Left half of the housing that joins a rollator's grip to its handle post and holds the brake lever. The right half mirrors it. Datum: the post's top end, on its centreline.

- Post 17 × 32 mm, 3 mm walls. Side holes: 10 mm at 4.5 mm behind, 8 mm down; 4.5 mm for M4 bolts at 6.5 mm ahead, 8 and 26 mm down.
- Rubber grip, 33 mm outside, 110 mm long, from 88 mm behind, axis 28 mm up. It must not turn or pull off.
- Lever 12 mm thick on a 6 × 24 mm pin, 80 mm behind, 22 mm down; its stop pin, the same size, 78 mm behind, 39 mm down.
- Swing link, 7 mm wide over its wire shoe, on a 5 × 20 mm pin, 63 mm behind, 14 mm up.
- M5 cable adjuster 71 mm behind, entering from below, 68 mm down.
- A 4 mm brake sheath ends 5 mm above the post.
- A backrest strap's clamp sits on the post from 42.5 to 66.5 mm down; its knob reaches 39.5 mm behind.
- The lever's position must be visible.
- Load: 475 N down, 168 mm behind.
- Outdoors; 120,000 a year.

The half is moulded in PA6-GF30 and parted at the joint face, so every seat for post, pins, nut and sheath opens the same way and needs no slide. Walls are 3 mm, with ribs and bosses reaching in to the post and pins.

The grip's load makes 475 N × 168 mm = 80 N·m at the post. Bolts alone would work in their clearance holes, so a 9.9 mm peg stands in the post's 10 mm side hole, and long ribs bear along its front and rear.

The grip sits on a hollow core, 24 mm in diameter, that flares to 29 mm at its root. The wall there is 4.5 mm. The load is 80 mm from the root, so bending is 38,000 N·mm over about 1,850 mm³, or 21 MPa before local peaks. A bead holds the grip on and a 3 mm key stops it turning.

A 32 × 9 mm window shows the lever. Hexagonal pockets take the joint's nuts, and half of a bag hook is moulded on the front.

The model, in FreeCAD:

```python
"""Head left. x runs ahead, y up, and the joint face is z = 0; the post's top end, on its centreline, is at (0, 182, 0).
The right half is built first, then mirrored."""

import math

import FreeCAD as App
import Part
from FreeCAD import Vector

DRAFT = 1
POST_WALL = 3
POST = (17, 32, 5.5)
POST_Z = (-131, 182)
GRIP_Z = 210
GRIP_Y = -88
GRIP_D = 33
CORE_D, CORE_L, CORE_ROOT, GRIP_BEAD, GRIP_KEY = 24, 102, (29, 50), 60, (3, 26.6)  # the root: diameter, length of its flare
ROOT_WALL = 4.5  # of the grip's core where it leaves the head
HEAD_W, BOX_W, BOX_Z, HEAD_WALL, BOLT_SEAT = 34, 28, 114, 3, 10
POST_BOLTS, HEAD_BOLTS = [(6.5, 156), (6.5, 174)], [(-53, 120.5), (-80, 210)]
BOLT_HOLE = 4.5  # ISO 273 medium for M4, in post and head
WINDOW, WINDOW_AT = (32, 9), (-53, 170)  # it shows where the lever stands
POST_RIBS = (148, 156, 165, 174)
PEG_D, PEG_AT = 10, (-4.5, 174)  # a peg on each half of the head leads the grip's moment into the post's side wall
HOOK_AT = (20, 183)
LEVER_AT, STOP_AT, LEVER_PIN, SWING_AT = (-80, 160), (-78, 143), (6, 24), (-63, 196)
LEVER_W = 12
THUMB_Y = -71
CLAMP_Z = 127.5
CLAMP_H = 24
WIRE_GROOVE = 2
SHEATH_D = 4
SHEATH_TOP = (0, 187)
SHOE_W = 7


def outline(corners, inset=0, z=0):
    """A closed wire through corners (x, y) or (x, y, radius); an inset moves it to the left of its direction."""
    points = [Vector(c[0], c[1], z) for c in corners]
    bends = []
    for i, (x, y, *radius) in enumerate(corners):
        before = (points[i] - points[i - 1]).normalize()
        after = (points[(i + 1) % len(points)] - points[i]).normalize()
        sine = before.cross(after).z
        inward = after - before
        corner = points[i] + inward * (inset / sine)
        if radius:
            r = radius[0] - math.copysign(inset, sine)
            reach = r * abs(sine) / (1 + before.dot(after))
            middle = corner + inward * (r / abs(sine) - r / inward.Length)
            bends.append((corner - before * reach, middle, corner + after * reach))
        else:
            bends.append((corner,))
    edges = []
    last = bends[-1][-1]
    for bend in bends:
        edges.append(Part.LineSegment(last, bend[0]).toShape())
        if len(bend) == 3:
            edges.append(Part.Arc(*bend).toShape())
        last = bend[-1]
    return Part.Wire(edges)


def rectangle(long, high, at):
    """The corners of a rectangle round a point."""
    x, y = at
    return [(x - long / 2, y - high / 2), (x + long / 2, y - high / 2), (x + long / 2, y + high / 2), (x - long / 2, y + high / 2)]


def hexagon(d, at):
    """The corners of a hexagon round a point; d is over the corners."""
    angles = [math.radians(60 * i) for i in range(6)]
    return [(at[0] + d / 2 * math.cos(a), at[1] + d / 2 * math.sin(a)) for a in angles]


def slot(long, wide, at):
    """A flat slot along y round a point."""
    x, y = at
    r = wide / 2
    low, high = y - long / 2 + r, y + long / 2 - r
    return Part.Face(Part.Wire([
        Part.LineSegment(Vector(x + r, low, 0), Vector(x + r, high, 0)).toShape(),
        Part.Arc(Vector(x + r, high, 0), Vector(x, high + r, 0), Vector(x - r, high, 0)).toShape(),
        Part.LineSegment(Vector(x - r, high, 0), Vector(x - r, low, 0)).toShape(),
        Part.Arc(Vector(x - r, low, 0), Vector(x, low - r, 0), Vector(x + r, low, 0)).toShape(),
    ]))


def drafted(corners, high, angle=DRAFT):
    """A flat shape raised along z with draft; its corners run anticlockwise."""
    inset = high * math.tan(math.radians(angle))
    return Part.makeLoft([outline(corners), outline(corners, inset, high)], True, True)


def sunk(corners, top, floor, angle=DRAFT):
    """A drafted pocket whose mouth, at z = top, is the flat shape."""
    return drafted(corners, top - floor, angle).mirror(Vector(0, 0, top / 2), Vector(0, 0, 1))


def drafted_round(r, spot, start, end, angle=DRAFT):
    """A drafted round shape from z = start, where its radius is r, to z = end."""
    high = abs(end - start)
    way = Vector(0, 0, 1 if end > start else -1)
    return Part.makeCone(r, r - high * math.tan(math.radians(angle)), high, Vector(*spot, start), way)


def rod(d, x, start, end):
    """A cylinder along y in the joint face."""
    return Part.makeCylinder(d / 2, end - start, Vector(x, start, 0), Vector(0, 1, 0))


def turned(corners):
    """A flat shape revolved about x, with its seam at the bottom, clear of the joint face."""
    origin, axis = Vector(0, 0, 0), Vector(1, 0, 0)
    return Part.Face(outline(corners)).revolve(origin, axis, 360).rotated(origin, axis, -90)


def upper_half(body):
    """What lies above the joint face."""
    return body.common(Part.makeBox(600, 600, 100, Vector(-300, -300, 0)))


def top_edges(body):
    """The edges round a body's top face."""
    return max(body.Faces, key=lambda face: face.CenterOfMass.z).Edges


def post_peg(d, spot):
    """Stands in a hole through the post's side wall, and has a lead-in."""
    z = POST[0] / 2 - POST_WALL
    lead_in = Part.makeCone(d / 2 - 0.5, d / 2, 0.5, Vector(*spot, z))
    return lead_in.fuse(Part.makeCylinder(d / 2, POST_WALL, Vector(*spot, z + 0.5)))


def grip_core(inset, thicker=1):
    """What carries the grip, from the head's rear face; it flares into the head's walls, and its inset grows toward the root."""
    r, root, flare = CORE_D / 2 - inset, CORE_ROOT[0] / 2, CORE_ROOT[1]
    back = Vector(-1, 0, 0)
    core = Part.makeCylinder(r, CORE_L + inset - flare, Vector(GRIP_Y - flare, GRIP_Z, 0), back)
    profile = [(-flare, r), (0, root - thicker * inset), (3, root - inset + 0.4), (12, root - inset + 1.6)]
    for (far, r_far), (near, r_near) in zip(profile, profile[1:]):
        core = core.fuse(Part.makeCone(r_near, r_far, near - far, Vector(GRIP_Y + near, GRIP_Z, 0), back))
    return core


def head_body(wall):
    """Half of the head's outside, or with a wall the room in it."""
    w, low, high = wall, GRIP_Z - GRIP_D / 2, GRIP_Z + GRIP_D / 2
    elbow = drafted([(-120, low + w), (-21.5 + w, low + w, 8 + w), (-21.5 + w, 120), (21.5 - w, 120), (21.5 - w, high + 6 - w, 48 - w),
                     (-52, high + 6 - w, 40 - w), (-76, high - w, 30 + w), (-120, high - w)], HEAD_W / 2 - w)
    edges = [e for e in top_edges(elbow) if e.CenterOfMass.x > -119 and e.CenterOfMass.y > 121]
    elbow = elbow.makeFillet(13 - w, edges)
    elbow = elbow.common(drafted(rectangle(200, 200, (GRIP_Y + 3.5 * w + 100, CLAMP_Z + CLAMP_H / 2 + w + 100)), HEAD_W))

    body = drafted([(GRIP_Y + w + 0.5, BOX_Z + w, 5), (-40 - w, BOX_Z + w, 8 - w), (-40 - w, GRIP_Z), (GRIP_Y + w + 0.5, GRIP_Z)], BOX_W / 2 - w)
    body = body.makeFillet(3.5 - w, [e for e in top_edges(body) if e.CenterOfMass.y < GRIP_Z - 1])
    body = (
        body.fuse(elbow)
        .fuse(drafted(rectangle(40, 65 - 2 * w, (-30, 173)), 7.2 - w))
        .fuse(grip_core(w, ROOT_WALL / HEAD_WALL))
    )
    return upper_half(body)


def make_head_right():
    pins = [(LEVER_AT, LEVER_W), (STOP_AT, LEVER_W), (SWING_AT, SHOE_W)]  # place, width of what it carries
    ribs = [*[(0.5, z, 39, 2.6) for z in (*POST_RIBS, POST_Z[1] + 1.2)],  # middle and size; round the post and over its end
            *[(s * (POST[1] / 2 + 1.5), 162, 4, 44) for s in (-1, 1)],  # the post bears on these over its whole length
            (PEG_AT[0] - 6.5, PEG_AT[1], 14, 6),  # ties the peg to the rear wall
            (SHEATH_TOP[0], SHEATH_TOP[1] + 1.3, 11, 2.6), *[(SHEATH_TOP[0] + s * 4.3, SHEATH_TOP[1] - 1, 2.2, 5) for s in (-1, 1)],  # the sheath's seat
            (GRIP_Y + 6, GRIP_Z - 13.5, 12, 4), (THUMB_Y, BOX_Z + 5, 14, 10)]  # under the grip's core, and round the nut
    room = head_body(HEAD_WALL)
    for y, z, long, high in ribs:
        room = room.cut(sunk(rectangle(long, high, (y, z)), HEAD_W / 2, 0, 0.6))
    for spot, between in [*pins, *[(boss, -0.6) for boss in (*POST_BOLTS, *HEAD_BOLTS, PEG_AT)]]:
        room = room.cut(drafted_round(5.8, spot, HEAD_W / 2, between / 2 + 0.3))

    bead = Part.makeTorus(CORE_D / 2 - 0.8, 1.5, Vector(GRIP_Y - GRIP_BEAD, GRIP_Z, 0), Vector(1, 0, 0))
    hook = turned([(-1, 0), (-1, 5), (16.6, 4.6), (17.6, 7, 1), (22, 7, 2.5), (22, 0)])
    head = (
        head_body(0)
        .fuse(bead)  # the grip snaps over it
        .fuse(hook.translated(Vector(*HOOK_AT, 0)))  # hook for the bag
        .fuse(drafted(rectangle(CORE_L - 2, GRIP_KEY[1], (GRIP_Y + 3 - CORE_L / 2, GRIP_Z)), GRIP_KEY[0] / 2))  # keys the grip
    )
    head = upper_half(head).cut(room)
    for pocket in head_pockets():
        head = head.cut(pocket)
    peg = PEG_D - 0.1
    head = head.fuse(post_peg(peg, PEG_AT))
    head = head.cut(drafted_round(peg / 2 - HEAD_WALL, PEG_AT, 0, HEAD_W / 2 - HEAD_WALL))
    for spot in (LEVER_AT, STOP_AT):
        head = head.cut(Part.makeCylinder((LEVER_PIN[0] + 0.05) / 2, LEVER_PIN[1] / 2 + 0.2, Vector(*spot, 0)))
    head = head.cut(Part.makeCylinder(5.05 / 2, 10.2, Vector(*SWING_AT, 0)))
    head = head.cut(slot(*WINDOW, WINDOW_AT).extrude(Vector(0, 0, BOX_W / 2)))
    for bolt in POST_BOLTS + HEAD_BOLTS:
        head = head.cut(drafted_round(BOLT_HOLE / 2, bolt, BOLT_SEAT, 0, -0.6))
        head = head.cut(sunk(hexagon(2 * 4.3, bolt), HEAD_W / 2, BOLT_SEAT, 0.6))
    return head.removeSplitter()


def head_pockets():
    """Cut from the joint face: post, lever slot, nut, thumb screw, and the sheath's seat with a hole for the wire."""
    post = drafted(rectangle(POST[1] + 0.1, 60, (0, POST_Z[1] - 30)), POST[0] / 2, 0.6)
    post = post.makeChamfer(3, [e for e in top_edges(post) if abs(e.CenterOfMass.x) > 1])
    x, top = SHEATH_TOP
    return [post, drafted(rectangle(8, 69, (GRIP_Y + 2, BOX_Z + 37.5)), LEVER_W / 2 + 0.5),
            drafted(rectangle(8.2, 4.9, (THUMB_Y, BOX_Z + 5.05)), 10, 0.6),
            rod(5.3, THUMB_Y, BOX_Z - 1, BOX_Z + 11), rod(SHEATH_D + 0.6, x, top - 6, top), rod(WIRE_GROOVE, x, top, top + 4)]


result = make_head_right().mirror(Vector(0, 0, 0), Vector(0, 0, 1))
Part.show(result)
```
